A depth camera stands on a visible plastic shelf at the top of two columns. The shelf alone is too soft to be screwed to them, so a carrier goes underneath.

Positions are from the shelf's centre, y to the rear.

- Shelf: 122 x 76 mm, 6 mm ABS, fixed by four M4 screws at x = ±52, y = ±17. It has 12 mm holes above the column and bracket screws, for heads up to 6 mm high.
- Columns: 25.4 mm square, M6 in their ends, at x = ±16, y = 20.
- A bracket on one column supports the carrier from below, with an M4 at x = -16, y = -7.7.
- The camera's foot is screwed from below with 2.9 mm screws at x = ±34, y = -20.
- The camera weighs 0.55 kg. A hand may press on the shelf's front edge with 50 N.
- From normal eye height, only the shelf should show.
- 10 a year, indoors.

Everything here fastens through one plane, so the carrier is a flat plate with nine holes, laser-cut from 5052 and tumbled.

A hand on the front edge acts 45 mm ahead of the columns' front faces: 50 x 45 = 2.3 N m. Even if only the 57 mm across both columns carries it, and the bracket nothing, 3 mm sheet sees 2265 / 86 = 26 MPa. Thicker sheet would only lengthen the screws.

The outline is 118 x 70 mm with 4 mm corners. It ends 2 mm inside the shelf at the sides and 3 mm at front and rear, so the ABS hides its edge.

The holes are 6.6 mm for the columns, 4.5 mm for the shelf and the bracket, and 3.4 mm for the camera's screws. That last size lets the 2.9 mm screws pass but stops their 5.5 mm heads, so the metal, not the ABS, takes their pull.

The part in CadQuery (millimetres):

```python
"""Shelf plate."""

import cadquery as cq

SIDES = (-1, 1)  # signs of mirrored hole positions
CLEAR = {3: 3.4, 4: 4.5, 5: 5.5, 6: 6.6}
PROFILE = 25.4
HALF = PROFILE / 2
UPRIGHT_X = 16
UPRIGHT_Y = 240
SHELF_W = 122
SHELF_D = 76
SHELF_Y = 220
PLATE_T = 3
SHELF_SCREWS = [(s * 52, t * 17) for s in SIDES for t in SIDES]
KINECT_SCREWS = [(s * 34, -20) for s in SIDES]
BRACKET_HOLE = 15
SHELF_BRACKET_SCREW = (-UPRIGHT_X, UPRIGHT_Y - HALF - BRACKET_HOLE - SHELF_Y)
UPRIGHT_SCREWS = [(s * UPRIGHT_X, UPRIGHT_Y - SHELF_Y) for s in SIDES]

plate = (
    cq.Workplane("XY")
    .rect(SHELF_W - 4, SHELF_D - 6)
    .extrude(PLATE_T)
    .edges("|Z")
    .fillet(4)
    .faces(">Z")
    .workplane(origin=(0, 0, PLATE_T))
    .pushPoints(UPRIGHT_SCREWS)
    .hole(CLEAR[6])
    .pushPoints(SHELF_SCREWS + [SHELF_BRACKET_SCREW])
    .hole(CLEAR[4])
    .pushPoints(KINECT_SCREWS)
    .hole(CLEAR[3])
)

result = plate
```
